The front half of a robot's forearm rolls on a 25 mm spindle, and this piece holds the spindle's two 25 × 37 × 7 mm bearings in the rear half. It goes into a 43 mm bore through a 12 mm thick plate, from the front, together with the spindle, and must come out again for repair. Two M4 screws reach it radially through the middle of that plate, one from below and one from the side. The weight beyond is about 19 N, acting some 200 mm ahead of the piece's front end. A stop pin on the spindle circles ahead of the plate and leaves a radius of 23.5 mm free. Twenty are needed each year.

The overhung weight makes a moment of about 3.9 N m, so the bearings should be as far apart as a short piece allows. In 32 mm of length their middles are 25 mm apart, and the rear one carries 3.9 / 0.025 = 155 N, which is little for this size.

I turn it from 6061-T6. The seats are 36.98 mm, a light press for the outer rings, each against a 34 mm shoulder. Between them the bore narrows to 30 mm, which leaves about 6.5 mm of wall for the M4 threads.

Outside, 21 mm of the length is 42.96 mm across and slides into the plate's bore. The front 11 mm is 46 mm across. Its shoulder stops on the plate and sets the depth, and it stays 0.5 mm inside the stop pin's path. The two screws, at right angles, draw the piece against one side of its bore, so the sliding fit leaves no play.

The model, in CadQuery:

```python
"""Bearing housing of J4, the forearm's roll joint. z = 0 is its rear end and z runs forward; -x is down, and +y is the side that the second screw comes from."""

import cadquery as cq

SLIP = 0.04  # on the diameter, between turned pieces
PRESS = 0.02  # on the diameter: bearing seats N7, dowels in undersize reamed holes
CHAMFER = 0.5
B6805_OUTSIDE = 37
B6805_WIDTH = 7
B6805_SHOULDER = 34
J4_SEAT_T = 12
J4_SEAT_D = 43
J4_HOUSING_D = 46
J4_HOUSING_L = 32
J4_HOUSING_STEP = 21
J4_HOUSING_WAIST = 30
THREAD = 4
THREAD_DEPTH = 8

SEAT = B6805_OUTSIDE - PRESS
WIDTH = B6805_WIDTH

# Radii of the turned outline
rear_r = (J4_SEAT_D - SLIP) / 2
front_r = J4_HOUSING_D / 2
seat_r = SEAT / 2
shoulder_r = B6805_SHOULDER / 2
waist_r = J4_HOUSING_WAIST / 2

# Radius and z of each corner; the exposed corners are chamfered
J4_HOUSING_OUTSIDE = [
    (rear_r - CHAMFER, 0),
    (rear_r, CHAMFER),
    (rear_r, J4_HOUSING_STEP),
    (front_r - CHAMFER, J4_HOUSING_STEP),
    (front_r, J4_HOUSING_STEP + CHAMFER),
    (front_r, J4_HOUSING_L - CHAMFER),
    (front_r - CHAMFER, J4_HOUSING_L),
]
# The bore is the same from both ends
half_bore = [
    (seat_r + CHAMFER, 0),
    (seat_r, CHAMFER),
    (seat_r, WIDTH),
    (shoulder_r + CHAMFER, WIDTH),
    (shoulder_r, WIDTH + CHAMFER),
    (shoulder_r, WIDTH + 2),
    (waist_r + CHAMFER, WIDTH + 2),
    (waist_r, WIDTH + 2 + CHAMFER),
]
J4_HOUSING_BORE = [(r, J4_HOUSING_L - z) for r, z in half_bore] + half_bore[::-1]

housing = (
    cq.Workplane("XZ")
    .polyline(J4_HOUSING_OUTSIDE + J4_HOUSING_BORE)
    .close()
    .revolve(360, (0, 0, 0), (0, 1, 0))
)

# Tapped holes from below and from the +y side
hole_z = J4_HOUSING_STEP - J4_SEAT_T / 2
lower_hole = (
    cq.Workplane("YZ", origin=(-J4_SEAT_D / 2, 0, hole_z))
    .circle(THREAD / 2)
    .extrude(THREAD_DEPTH)
)
side_hole = (
    cq.Workplane("XZ", origin=(0, J4_SEAT_D / 2, hole_z))
    .circle(THREAD / 2)
    .extrude(THREAD_DEPTH)
)

result = housing.cut(lower_hole).cut(side_hole)
```
